Needed: the head of a cassette elevator's lift column, tying two guide rods, a rear spine and the lead screw together. Datum: screw axis and the level of the rods' shoulders.

- Rods: 17.5 mm each side, 13 mm behind, with 8 mm spigots 3 mm high, tapped M4.
- Spine: 41 x 9.5 mm, M4 threads 11 mm each side, 76.25 mm behind; its top is level with the rods' shoulders.
- The screw's 6 mm journal ends 6 mm up. It runs in a 686 bearing, 13 x 5 mm, without thrust.
- The carriage's stop, a 5.5 mm screw head, strikes from below 17 mm left and 6.5 mm in front, with up to 380 N.
- A cassette's crossbar passes 17.1 mm in front. The cradle's passes 82 mm behind and 34.5 mm to each side.
- The lowest wafer lies 21.2 mm up; the robot's blade needs 10 mm free below it.
- Cleanroom air; 200 a year.

One flat plate, 46 x 95 x 8 mm, joins all four members. I mill it from aluminium 6061-T6 and anodise it with the bearing seat masked.

- Height is tight: 21.2 less 10 leaves 11.2 mm. Cap heads of 4 mm on an 8 mm plate would reach 12 mm, so all four M4 screws are countersunk. The wafer then has 13.2 mm below it.
- The bearing is pressed into a seat 5 mm deep. The 3 mm above it has an 11 mm hole, smaller than the bearing, so the ring can't pass upward, while the journal's end stays free.
- Recesses of 8 mm, 3.2 mm deep, locate the rods' spigots and let the shoulders seat.
- The front edge lies 14 mm before the screw. It covers the stop's landing place and leaves 3.1 mm to the cassette. The rear edge, flush with the spine, leaves 1 mm to the cradle.
- The 46 mm width leaves 1 mm of metal outside the rods' countersinks.

CAD program (CadQuery, mm):

```python
"""Top block. The origin lies 45 mm in front of the screw's axis, at the level of the rods' shoulders; y points to the rear."""

import cadquery as cq

SIDES = (-1, 1)


def both_sides(*points):
    return [(side * x, *rest) for side in SIDES for x, *rest in points]


PLATE = 9.5
CLEAR = {2.5: 2.9, 3: 3.4, 4: 4.5, 5: 5.5, 6: 6.6, 8: 9}
HEAD_BEARING_FIT = 0.01
SCREW_Y = 45
GUIDE_X = 17.5
GUIDE_Y = 58
GUIDES = both_sides((GUIDE_X, GUIDE_Y))
GUIDE_SPIGOT, GUIDE_SPIGOT_L = 8, 3
HEAD_BEARING = (6, 8.2, 13, 5)
HEAD_BORE = 11
SPINE_Y = 121.25
SPINE_SCREWS = both_sides((11, SPINE_Y))
HEAD_H = 8
HEAD_HALF = 23
HEAD_FRONT = 31


def holes(points, d, depth):
    return cq.Workplane("XY").pushPoints(points).circle(d / 2).extrude(depth)


def countersunk(body, points, z, d):
    """Clearance holes for ISO 10642 heads."""
    return (
        body.copyWorkplane(cq.Workplane("XY", origin=(0, 0, z)))
        .pushPoints(points)
        .cskHole(CLEAR[d], 2 * 1.12 * d, 90)
    )


head = (
    cq.Workplane("XY", origin=(0, HEAD_FRONT, 0))
    .box(2 * HEAD_HALF, SPINE_Y + PLATE / 2 - HEAD_FRONT, HEAD_H, centered=(True, False, False))
    .cut(holes([(0, SCREW_Y)], HEAD_BORE, HEAD_H))
    .cut(holes([(0, SCREW_Y)], HEAD_BEARING[2] - HEAD_BEARING_FIT, HEAD_BEARING[3]))
    .cut(holes(GUIDES, GUIDE_SPIGOT, GUIDE_SPIGOT_L + 0.2))
)
head = countersunk(head, GUIDES + SPINE_SCREWS, HEAD_H, 4)

result = head
```
